- Job: the fixed half of a door hinge on a benchtop oven; two a product, 4,000 a year.
- Datum: the upright pin's axis, at the hinge's mid-height; y runs rearward along the cabinet's side.
- Pin: 8 mm, with clips at both ends, 100.6 apart.
- The door's half turns on the pin's middle; with its washers it is 49.4 high and needs 0.6 play.
- The cabinet's flat side lies 7.1 from the axis. It has M5 threads at y 23 and heights -36, 0 and 36.
- On assembly the door must be adjustable by 1.5 mm either way along y.
- Load: a 9.3 kg door, its centre 247 mm from the axis, on hinges 270 apart. That is 84 N sideways, and up to 91 N down on one hinge.
- The door swings 179°, until its edge lies on rubber buffers centred at y 49. A hand's push of 70 N at its far side, 487 mm from the axis, then pulls each hinge away from the cabinet with 70 x 487 / 49 / 2 = 348 N more.
- Room: rubber buffers begin at y 39.
- Wiped with alcohol.

Pin, wall and thickness are tied together: 7.1 mm from axis to wall, less half a bore of 8.2, leaves exactly 3 mm of sheet. Stainless 304 of that thickness can be curled round the pin, so plate and bearing are one piece. It is laser cut, and both knuckles are curled in one stroke; it takes alcohol without a coating.

The leaf is 100 high, which gives the clips 0.6 of play. Each knuckle is 25 high, and the 50 between them takes the door's half with the play it needs.

Three level slots, 5.5 wide with 3 mm between centres, give the 1.5 mm of adjustment. The leaf ends at y 35, 4 short of the buffers.

The slots are the weak line, most of all when the open door is pushed against its buffers: (84 + 348) N x 23 mm / ((100 - 3 x 5.5) x 3² / 6) = 79 MPa, and 304 yields at about 210. Thickness follows from the pin's place, not from strength.

The part in build123d (millimetres):

```python
"""Cabinet leaf."""

from build123d import *

FASCIA_D = 65
M5_CLEAR = 5.5
DOOR_D = 47
DOOR_Y = -FASCIA_D
DOOR_BACK = DOOR_Y + DOOR_D
PLATE_PITCH = 36
THREE_HOLES = (-PLATE_PITCH, 0, PLATE_PITCH)
HINGE_H = 100
HINGE_T = 3
HINGE_BORE = 8.2
KNUCKLE = 25
HINGE_CURL = 285
HINGE_Y = DOOR_BACK / 2
HINGE_SCREW_Y = 14


def side(x):
    """Sketch in y, z; extrudes to the right."""
    return Plane.YZ.offset(x)


def outline(points):
    """A face through corners (u, v), or (u, v, radius) where they are rounded."""
    corners = [p[:2] for p in points]
    if sum(a[0] * b[1] - a[1] * b[0] for a, b in zip(corners, corners[1:] + corners[:1])) < 0:
        corners.reverse()
    with BuildSketch() as face:
        Polygon(*corners, align=None)
        for u, v, radius in (p for p in points if len(p) == 3):
            fillet(face.vertices().sort_by_distance((u, v, 0))[0], radius)
    return face.sketch


def hinge_leaf(reach, knuckles):
    """A leaf along +y that curls round the z axis; knuckles are (middle, height)"""
    inner, outer = HINGE_BORE / 2, HINGE_BORE / 2 + HINGE_T
    with BuildPart() as leaf:
        extrude(side(-outer) * outline([(outer + 1, -HINGE_H / 2), (reach, -HINGE_H / 2, 4), (reach, HINGE_H / 2, 4), (outer + 1, HINGE_H / 2)]), HINGE_T)
        with BuildSketch(Plane.XZ, mode=Mode.PRIVATE) as strips:
            for middle, height in knuckles:
                with Locations((-(inner + outer) / 2, middle)):
                    Rectangle(HINGE_T, height)
        extrude(strips.sketch, -outer - 1)
        revolve(strips.sketch, Axis.Z, HINGE_CURL)
    return leaf.part


screw = HINGE_SCREW_Y - HINGE_Y
with BuildPart() as leaf:
    add(hinge_leaf(screw + 12, [(s * (HINGE_H - KNUCKLE) / 2, KNUCKLE) for s in (-1, 1)]))
    with BuildSketch(Plane.YZ):  # slots let the door be set along y
        with Locations(*[(screw, z) for z in THREE_HOLES]):
            SlotCenterToCenter(3, M5_CLEAR)
    extrude(amount=-HINGE_BORE, mode=Mode.SUBTRACT)

result = leaf.part
```
